Please design the swinging stop for a robot's base axis. It has to let the frame turn slightly more than 180° each way, then stop it.

Take the pivot as datum. It is a 15.9 mm sleeve under a flat boss on the turning frame, 288 mm from the base axis. The collar that carries your part is made to suit.

A fixed 25 mm pin stands 208 mm from the base axis, its top 2 mm below the boss. It pushes the part aside until that rests on one of two 16 mm hardened pegs. These are 50 mm from the pivot, 40.1° either side of the line to the base axis, and reach 12 mm below the boss.

The stalled drive gives 1,600 N·m about the base axis. An overrun at speed bends the pin, at about 25 kN, and your part must outlast it. Expect dust and splashes. Quantity: 1,500 a year, one per robot.

A flat lever does this, so I cut it by laser from 12 mm wear plate. Its 450 HB surface resists the pin and pegs without heat treatment.

The lever is 20 mm wide. Between the pegs that leaves 19° of swing each way, and the pin then passes the centre line by about 1° before everything is solid. A lever 24 mm wide would stop the frame just short of 180°.

At the stop the pin presses with about 8.1 kN, some 30 mm beyond the peg. The bending moment is 245 N·m on a section of 800 mm³, or roughly 310 N/mm², well inside what this plate bears. An overrun that bends the pin at 25 kN brings about 950 N/mm², still below the plate's yield point of about 1,200 N/mm².

The tip lies 92 mm from the pivot, about 15 mm past the point of contact. Round the pivot the eye grows to 32 mm, which leaves 8 mm of wall round the reamed 16 mm hole. Tumbling takes off the laser's burr, and the part is blackened.

CAD program (build123d, mm):

```python
"""Stop pawl."""

import math
from collections import namedtuple
from build123d import *

EDGE = 0.5
PITCH = {3: 0.5, 4: 0.7, 5: 0.8, 6: 1, 8: 1.25, 10: 1.5, 12: 1.75, 16: 2}


def polar(r, angle, about=(0, 0)):
    return about[0] + r * math.cos(math.radians(angle)), about[1] + r * math.sin(math.radians(angle))


MIDDLE = [(0, 0)]
PAWL_L = 92
PAWL_W = 20
PAWL_T = 12
PAWL_EYE_R = 16
PAWL_PIVOT = 16
Holes = namedtuple("Holes", "kind at d mouth floor plane pitch", defaults=(Plane.XY, None))
CUT = Mode.SUBTRACT


def belt(circles, grow=0):
    """The outline that runs anticlockwise round circles (x, y, radius); a negative radius is a hollow."""
    circles = [(x, y, r + grow) for x, y, r in circles]
    with BuildSketch() as outline:
        if len(circles) == 1:
            with Locations(circles[0][:2]):
                Circle(circles[0][2])
        else:
            pairs = list(zip(circles, circles[1:] + circles[:1]))
            ways = [math.degrees(math.atan2(b[1] - a[1], b[0] - a[0]) - math.acos((a[2] - b[2]) / math.dist(a[:2], b[:2]))) for a, b in pairs]
            with BuildLine():
                for k, (a, b) in enumerate(pairs):
                    wrap = (ways[k] - ways[k - 1]) % (360 if a[2] > 0 else -360)
                    ThreePointArc(*(polar(a[2], ways[k] - wrap * share, a) for share in (1, 0.5, 0)))
                    Line(polar(a[2], ways[k], a), polar(b[2], ways[k], b))
            make_face()
    return outline.face()


def disc(r, at=(0, 0)):
    return belt([(*at, r)])


def polygon(points, corner=0):
    with BuildSketch() as outline:
        with BuildLine():
            Polyline(*points, close=True)
        make_face()
        if corner:
            fillet(outline.vertices(), corner)
    return outline.face()


def pad(outline, z0, z1, plane=Plane.XY, draft=0, edge=0, mode=Mode.ADD):
    """Extrudes an outline from z0 to z1 of the plane, narrowing by the draft, with the far edge rounded."""
    way = plane.z_dir * math.copysign(1, z1 - z0)
    face = plane.offset(z0) * outline
    with BuildPart() as feature:
        extrude(face if face.normal_at().dot(way) > 0 else -face, abs(z1 - z0), taper=draft)
        if edge:
            fillet(feature.faces().sort_by(Axis((0, 0, 0), way))[-1].edges(), edge)
    add(feature.part, mode=mode)


def spin(points, plane=Plane.XY, corner=0, mode=Mode.ADD):
    """Revolves a half section of (radius, z) about the plane's z."""
    revolve(plane * (Plane.XZ * polygon(points, corner)), Axis(plane.origin, plane.z_dir), mode=mode)


def hole_section(holes):
    """Half section (radius, depth) of a hole. Taps and reamers follow a drill that goes deeper."""
    r, depth = holes.d / 2, abs(holes.floor - holes.mouth)
    if holes.kind in ("bore", "recess"):
        return [(0, -1), (r + EDGE, -1), (r + EDGE, 0), (r, EDGE), (r, depth), (0, depth)]
    wall = [(0, -1), (r, -1), (r, depth)]
    if holes.kind in ("mill", "spot"):
        return [*wall, (0, depth)]
    if holes.kind != "drill":
        d, full = pilot(holes)
        wall[2:] = [(r, full), (d / 2, full)] if holes.kind == "ream" else [(r, depth), (d / 2, depth), (d / 2, full)]
        depth = full
    return [*wall, (0, depth + 0.6 * wall[-1][0])]


def pilot(holes):
    """Diameter and full depth of the drill before a tap or reamer."""
    depth = abs(holes.floor - holes.mouth)
    if holes.kind == "ream":
        return holes.d - (0.2 if holes.d <= 13 else 0.5), depth + 1
    pitch = holes.pitch or PITCH[holes.d]
    return round(holes.d - pitch + 0.01, 1), depth + 2 * pitch


def drill(patterns):
    """Cuts patterns of holes."""
    for holes in patterns:
        way = math.copysign(1, holes.floor - holes.mouth)
        with BuildPart() as cutter:
            spin([(r, holes.mouth + way * depth) for r, depth in hole_section(holes)])
        with Locations([holes.plane.location * Pos(*at) for at in holes.at]):
            add(cutter.part, mode=CUT)


PAWL_HOLE = [Holes("ream", MIDDLE, PAWL_PIVOT, PAWL_T, -1)]

with BuildPart() as pawl:
    pad(belt([(0, 0, PAWL_W / 2), (PAWL_W / 2 - PAWL_L, 0, PAWL_W / 2)]), 0, PAWL_T)
    pad(disc(PAWL_EYE_R), 0, PAWL_T)
    drill(PAWL_HOLE)

result = pawl.part
```
